This is the side wall of the drive bay in a driverless truck, one on each side. Take x from the body's front and z from the floor. The wall stands on a base plate at z = 80 and meets a mast upright along x = 228. On its inner face it carries a ledge for the drive unit's plate, whose underside is at z = 316, and one for a battery tray with its top at z = 610.

The drive wheel, with its axis at x = 128, pushes up with 2.3 kN on each side. Outside, a level plate at z = 170 to 180 joins the wall and carries a castor and a safety scanner. The scanner, at x = 78, looks across the truck's front between z = 84 and 108, so nothing may stand ahead of it there. A 12 mm oil pipe crosses the wall at z = 250, and cables cross at z = 260 to 270 and 385 to 545, all between x = 75 and 170. Build 300 a year.

The wall works in its own plane, so a flat laser-cut plate of S355, 6 mm thick, does the job and is welded along its foot and its rear edge.

The scanner sets the outline. The wall's main front edge is at x = 20, to support the ledges far forward, but below z = 114 it steps back to x = 80, behind the scanner's axis. The inner corner of that step has a radius of 12.

Two windows from x = 50 to 190 let pipe and cables through. The lower spans z = 195 to 296 and the upper z = 356 to 568. Between them a band of 60 mm stays whole behind the drive's ledge, and 42 mm stay at the top for the tray's. Beside the windows, strips of 30 and 38 mm remain. The front one ends ahead of the foot, so count on the band alone, held at the upright 100 mm behind the wheel's axis: 2,300 N × 100 mm / (6 × 60² / 6 mm³) is about 64 MPa, far below the steel's yield point of 355. The corners have a radius of 20. The plate is flat, so one cutting serves both sides.

The model, in build123d:

```python
"""Bay cheek, drawn lying flat: x runs from the body's front, and the sketch's y is the height z above the floor."""

from build123d import *

CUT = Mode.SUBTRACT
HEM = 108
LEG_TOP = 70
BASE_T = 10
BASE_TOP = LEG_TOP + BASE_T
CHEEK_T = 6
CHEEK_FRONT = 20
CHEEK_FOOT = 80
TRAY_Z = 610
BRIDGE_Z = 316
BRIDGE_T = 15
BRIDGE_TOP = BRIDGE_Z + BRIDGE_T
WING_Z = 170
MAST_X0 = 228


def window(x0, x1, y0, y1, r, mode=CUT):
    with Locations(((x0 + x1) / 2, (y0 + y1) / 2)):
        RectangleRounded(abs(x1 - x0), abs(y1 - y0), r, mode=mode)


def outline(points, mode=Mode.ADD):
    """A polygon in the open sketch; a third number rounds that corner."""
    face = Face(Wire.make_polygon([p[:2] for p in points]))
    for x, y, r in (p for p in points if len(p) == 3):
        face = face.fillet_2d(r, [face.vertices().sort_by_distance((x, y, 0))[0]])
    add(face if face.normal_at().Z > 0 else -face, mode=mode)


with BuildPart() as p:
    with BuildSketch():
        outline([(CHEEK_FOOT, BASE_TOP), (MAST_X0, BASE_TOP), (MAST_X0, TRAY_Z), (CHEEK_FRONT, TRAY_Z, 8), (CHEEK_FRONT, HEM + 6, 8), (CHEEK_FOOT, HEM + 6, 12)])
        window(50, 190, WING_Z + 25, BRIDGE_Z - 20, 20)
        window(50, 190, BRIDGE_TOP + 25, TRAY_Z - 42, 20)
    extrude(amount=CHEEK_T)

result = p.part
```
